When a driverless tow vehicle backs up to a cart, this part must guide the cart's drawbar eye over a rising pin and keep it there. The datum is the pin's axis and the flat hitch top on which the eye slides. The eye is 70 mm across with a 45 mm bore, up to 30 mm thick, and arrives up to 30 mm off line; its 30 mm wide drawbar then swings 60 degrees to either side. The 25 mm pin, guided from below, rises to 47 mm. The part stands on the hitch top, where M10 threads wait 52 mm ahead of the pin and 18 mm to each side. An M12 × 1 sensor, 45 mm long, must look at the eye from ahead, 18 mm up on the centre line. In a hard stop the cart pushes forward with about 1000 N. It works indoors, and 200 are made yearly.

The eye needs a funnel that ends in a close seat. The mouth is a V whose flanks each flare 40 degrees, running into a round seat of 36.5 mm radius about the pin, 1.5 mm more than the eye's. The cheeks end about 13 mm behind the pin, which leaves room for the drawbar at 60 degrees.

The mouth is 36 mm high and open below, so the eye slides on the hitch top. A 12 mm roof with a 26 mm bore takes the pin's tip, and the eye cannot climb off. A 6 mm bevel leads the eye under the roof.

A push of 1000 N, 18 mm up, tips the jaw about its front edge, 18 mm ahead of the screws. They share 1000 N, which is little for two M10.

At 200 a year I mill it from S355 plate: outside from above, mouth from below. The solid front holds the screws, with the sensor's thread between them.

The model, in FreeCAD:

```python
"""Hitch jaw. Its cheeks centre the drawbar's eye over the pin; its roof takes the top of the pin, so that the eye can't ride off."""

import math
import FreeCAD as App
import Part
from FreeCAD import Vector

SIDES = (-1, 1)  # left, right
DOWN = Vector(0, 0, -1)
AFT = Vector(1, 0, 0)

PASS = {3: 3.4, 4: 4.5, 5: 5.5, 6: 6.6, 8: 9, 10: 11, 12: 13.5}
COUNTERBORE = {4: 8, 5: 10, 6: 11, 8: 14, 10: 18}
JAW_FRONT, JAW_REAR, JAW_W, JAW_CHEEK_W, JAW_MOUTH_W, JAW_GAP, JAW_H, JAW_R, JAW_EDGE, JAW_LEAD = -70, 52, 72, 128, 88, 36, 48, 18, 4, 6
JAW_SEAT, JAW_FLARE = 36.5, 40  # the V gathers an eye of 70 from 30 to either side, and lets its drawbar swing 60 degrees
JAW_SCREWS, JAW_SINK, JAW_BORE = [(-52, s * 18) for s in SIDES], 11, 26


def level(points, z=0):
    """Places at height z."""
    return [Vector(x, y, z) for x, y in points]


def holes(shape, d, depth, places, way=DOWN):
    """The shape with holes that go along way from places."""
    for p in places:
        shape = shape.cut(Part.makeCylinder(d / 2, depth, p, way))
    return shape


def prism(points, along):
    """The polygon through points, drawn out along a vector."""
    return Part.Face(Part.makePolygon(points + points[:1])).extrude(along)


def slab(corners, z0, z1):
    """A slab from z0 to z1 with corners (x, y), each rounded if a radius follows."""
    shape = prism(level([c[:2] for c in corners], z0), Vector(0, 0, z1 - z0))
    for x, y, r in (c for c in corners if len(c) > 2):
        middle = Vector(x, y, (z0 + z1) / 2)
        shape = shape.makeFillet(r, [e for e in shape.Edges if e.CenterOfMass.distanceToPoint(middle) < 0.001])
    return shape


def jaw_mouth():
    """A round seat about the pin, and two flanks that flare from it toward the tail."""
    flare = math.radians(JAW_FLARE)
    tip, end = -JAW_SEAT / math.sin(flare), JAW_REAR + 12
    return slab([(tip, 0, JAW_SEAT), *[(end, s * (end - tip) * math.tan(flare)) for s in SIDES]], 0, JAW_GAP)


EYE_SENSOR = Vector(JAW_FRONT, 0, JAW_GAP / 2)

half = [(JAW_FRONT, JAW_W / 2, JAW_R), (0, JAW_CHEEK_W / 2, JAW_R), (JAW_REAR, JAW_MOUTH_W / 2, JAW_R)]
jaw = slab([*[(x, -y, r) for x, y, r in half], *half[::-1]], 0, JAW_H)
jaw = jaw.makeFillet(JAW_EDGE, [e for e in jaw.Edges if e.CenterOfMass.z > JAW_H - 0.001])
jaw = jaw.cut(jaw_mouth())
lead = [(JAW_REAR, JAW_GAP), (JAW_REAR - JAW_LEAD, JAW_GAP), (JAW_REAR, JAW_GAP + JAW_LEAD)]
jaw = jaw.cut(prism([Vector(x, -JAW_CHEEK_W / 2, z) for x, z in lead], Vector(0, JAW_CHEEK_W, 0)))
jaw = holes(jaw, JAW_BORE, JAW_H, level([(0, 0)], JAW_H))
jaw = holes(jaw, PASS[10], JAW_H, level(JAW_SCREWS, JAW_H))
jaw = holes(jaw, COUNTERBORE[10], JAW_SINK, level(JAW_SCREWS, JAW_H))
jaw = holes(jaw, 12, -JAW_FRONT - JAW_SEAT + 2, [EYE_SENSOR], AFT)  # M12 x 1

result = jaw
Part.show(result)
```
